- Carries two lamps and a camera behind a rover's tail window, inside the sealed body. Datum: rear axle centre; tail towards -y, z up.
- Body: M3 threads at (±110, -38), seat at z = -24. Wall bosses reach in to y = -70.
- Lamp boards, 57 x 10, centred at x = ±89.5, z = -4, facing the tail with their backs near y = -65. M2 screws 50 apart; a plug in the middle of each back. Each gives off 3.5 W, which must be led away.
- Camera board 30 x 24 at x = 0, z = -4, with a lens 14 across; 2.2 tapping screws 24 apart.
- Keep clear: a payload plate, |x| < 78 from y = -44 forward, and a cable clip out to x = -92.5.
- Shocks from 1.5 m falls.
- Three are made a year.

Heat rules out plastic, and the shape is a simple angle, so I bend it from 1.52 mm sheet. 5052 takes the 2 mm inside radius without cracking.

The upright is 244 wide and stands from z = -24 to 12 at y = -65, 5 mm clear of the wall bosses. The lamp boards lie flat on it, so their heat spreads into the sheet and down to the body. Their M2 screws run in threads tapped in the sheet, nearly four turns at 0.4 pitch, which is enough for boards this light. A 9 mm hole behind each board passes its plug.

The camera is screwed on from behind and looks through a 15 mm hole.

The foot is cut back to 12 mm between x = ±96, which clears the payload plate and the cable clip. At each end a tab 26 wide runs on to y = -33 and takes one M3 screw.

The part in FreeCAD (millimetres):

```python
"""Tail bracket."""

import math
import FreeCAD as App
import Part
from FreeCAD import Vector

HALF_HEIGHT = 36
SKIN = 1.6
FLOORS = (-24, -27.5, SKIN - HALF_HEIGHT)
END_RIB_Y = -38
CLEAR = {2: 2.4, 2.5: 2.9, 3: 3.4, 4: 4.5, 5: 5.5, 6: 6.6, 8: 9}
TAPPING_PILOT = 1.7
LIGHT_SCREW_X = 25
FRAME_Z = -4
WINDOWS = ((-89.5, 77), (0, 82), (89.5, 77))
BRACKET_T, BRACKET_R, BRACKET_Y, BRACKET_HALF, BRACKET_TOP = 1.52, 2, -65, 122, 12
BRACKET_SCREW_X, BRACKET_FOOT, LENS_HOLE, TAIL_CAMERA_SCREW = 110, (96, -53, -33), 15, 12
SIDES = (1, -1)
BRACKET_SCREWS = [(s * BRACKET_SCREW_X, END_RIB_Y) for s in SIDES]
LIGHT_HOLES = [(s * LIGHT_SCREW_X, 0) for s in SIDES]
TAIL_LIGHTS = [x for x, _ in WINDOWS if x]


def drill(points, direction, d, depth):
    """Holes into a plane, as solids to subtract."""
    return [Part.makeCylinder(d / 2, depth, p, direction) for p in points]


def bracket_holes():
    """Holes in the upright of the tail bracket: x, z and diameter."""
    screws = [(x + dx, FRAME_Z, 2) for x in TAIL_LIGHTS for dx, _ in LIGHT_HOLES] + [(s * TAIL_CAMERA_SCREW, FRAME_Z, TAPPING_PILOT) for s in SIDES]
    return screws + [(x, FRAME_Z, 9) for x in TAIL_LIGHTS] + [(0, FRAME_Z, LENS_HOLE)]


floor, (notch_x, notch_y, toe) = FLOORS[0], BRACKET_FOOT
inner = BRACKET_Y + BRACKET_T


def at(y, z):
    """Point of the angle profile, at the left end of the bracket."""
    return Vector(-BRACKET_HALF, y, z)


# both bend radii share one centre
outer_r = BRACKET_R + BRACKET_T
bend_y, bend_z = BRACKET_Y + outer_r, floor + outer_r
c45 = math.sqrt(0.5)
angle = Part.Wire([
    Part.makePolygon([at(inner, bend_z), at(inner, BRACKET_TOP), at(BRACKET_Y, BRACKET_TOP), at(BRACKET_Y, bend_z)]).Edges[0],
    Part.LineSegment(at(inner, BRACKET_TOP), at(BRACKET_Y, BRACKET_TOP)).toShape(),
    Part.LineSegment(at(BRACKET_Y, BRACKET_TOP), at(BRACKET_Y, bend_z)).toShape(),
    Part.Arc(at(BRACKET_Y, bend_z), at(bend_y - outer_r * c45, bend_z - outer_r * c45), at(bend_y, floor)).toShape(),
    Part.LineSegment(at(bend_y, floor), at(toe, floor)).toShape(),
    Part.LineSegment(at(toe, floor), at(toe, floor + BRACKET_T)).toShape(),
    Part.LineSegment(at(toe, floor + BRACKET_T), at(bend_y, floor + BRACKET_T)).toShape(),
    Part.Arc(at(bend_y, floor + BRACKET_T), at(bend_y - BRACKET_R * c45, bend_z - BRACKET_R * c45), at(inner, bend_z)).toShape(),
])
bracket = Part.Face(angle).extrude(Vector(2 * BRACKET_HALF, 0, 0))
bracket = bracket.cut(Part.makeBox(2 * notch_x, -notch_y, 10, Vector(-notch_x, notch_y, floor - 5)))
for x, z, d in bracket_holes():
    bracket = bracket.cut(drill([Vector(x, BRACKET_Y, z)], Vector(0, 1, 0), d, BRACKET_T))
screws = [Vector(x, y, floor + BRACKET_T) for x, y in BRACKET_SCREWS]
bracket = bracket.cut(drill(screws, Vector(0, 0, -1), CLEAR[3], BRACKET_T))

result = bracket.removeSplitter()
Part.show(result)
```
